Under a small quadcopter a 102 g battery pack, 66 × 34 × 21 mm, lies across the belly, and this piece keeps it from sliding out at one end. The pack's end is 33 mm from the craft's centre, and its top is 1 mm below the tray. It needs 0.5 mm of play and a 1 mm rubber pad, 21 × 15 mm, between it and the stop.

The stop hangs from the tray's underside by two M2 screws driven from below, 39 and 53 mm from the centre on the pack's long axis; their heads are 3.8 mm across. Beyond the pack, at 49 mm from the centre, only a 15 mm wide strip lies outside the two rotors' air. A bump of 20 g pushes the pack against the stop with 20 N. Ten are needed a year.

A wall on a foot is enough, printed solid in PETG on the face that meets the tray. The wall's face stands 34.5 mm from the centre: 33 for the pack, 0.5 of play and 1 for the pad. It is 21 mm wide and reaches 16 mm below the tray, so it backs the whole pad.

The wall is 2 mm thick. Four fifths of the push, 16 N, acts about 6 mm below the foot: 96 N mm over 14 mm³ is 7 MPa. That load pulls the printed layers apart, so two ribs, 5 mm deep at the foot, stiffen the root. They stand 6 mm apart, one on each side of the inner screw's head.

The foot is 4 mm thick and narrows to a 10 mm toe, which stays inside the strip between the rotors. Its holes are 2.4 mm.

The part in CadQuery (millimetres):

```python
"""Battery stop. A ribbed wall at the pack's end, on a foot whose screws stand behind it.

x and y run from the craft's centre; z = 0 lies 23 mm below the tray's underside."""

import cadquery as cq

STRAP_T, BATTERY_H, PAD_T = 1, 21, 1
BOTTOM_Z = STRAP_T + BATTERY_H + PAD_T
BRIDGE_X = (39, 53)
BRIDGE_AT = [(s * x, 0) for s in (1, -1) for x in BRIDGE_X]
BATTERY_L = 66
PAD_L, PAD_W, PACK_PLAY = 21, 15, 0.5
BUFFER_X, BUFFER_T, BUFFER_FOOT, BUFFER_TOE = BATTERY_L / 2 + PACK_PLAY + PAD_T, 2, 4, 10  # the pack's padded end stops
XT60 = (8.1, 15.5)
COLLAR_PLAY = 0.1
XT60_AT = (sum(BRIDGE_X) / 2, -20, BOTTOM_Z - BUFFER_FOOT - COLLAR_PLAY - XT60[1] / 2)

under, back, low = BOTTOM_Z - BUFFER_FOOT, BUFFER_X + BUFFER_T, BOTTOM_Z - PAD_T - PAD_W

side = [(BUFFER_X, PAD_L / 2), (back + 1, PAD_L / 2), (XT60_AT[0], BUFFER_TOE / 2), (BRIDGE_X[1] + 4, BUFFER_TOE / 2)]
foot = (
    cq.Workplane("XY", origin=(0, 0, under))
    .polyline([(x, -y) for x, y in side] + side[::-1])
    .close()
    .extrude(BUFFER_FOOT)
    .edges("|Z")
    .edges(">X")
    .fillet(2)
)

wall = cq.Workplane("XY", origin=((BUFFER_X + back) / 2, 0, low)).box(
    BUFFER_T, PAD_L, under - low, centered=(True, True, False)
)
part = foot.union(wall)

for s in (-1, 1):
    rib = (
        cq.Workplane("XZ", origin=(0, s * (BUFFER_TOE - BUFFER_T) / 2, 0))
        .polyline([(back, low), (back + 5, under), (back, under)])
        .close()
        .extrude(BUFFER_T / 2, both=True)
    )
    part = part.union(rib)

screws = (
    cq.Workplane("XY", origin=(0, 0, BOTTOM_Z))
    .pushPoints(BRIDGE_AT[:2])
    .circle(2.4 / 2)
    .extrude(-BUFFER_FOOT)
)

result = part.cut(screws)
```
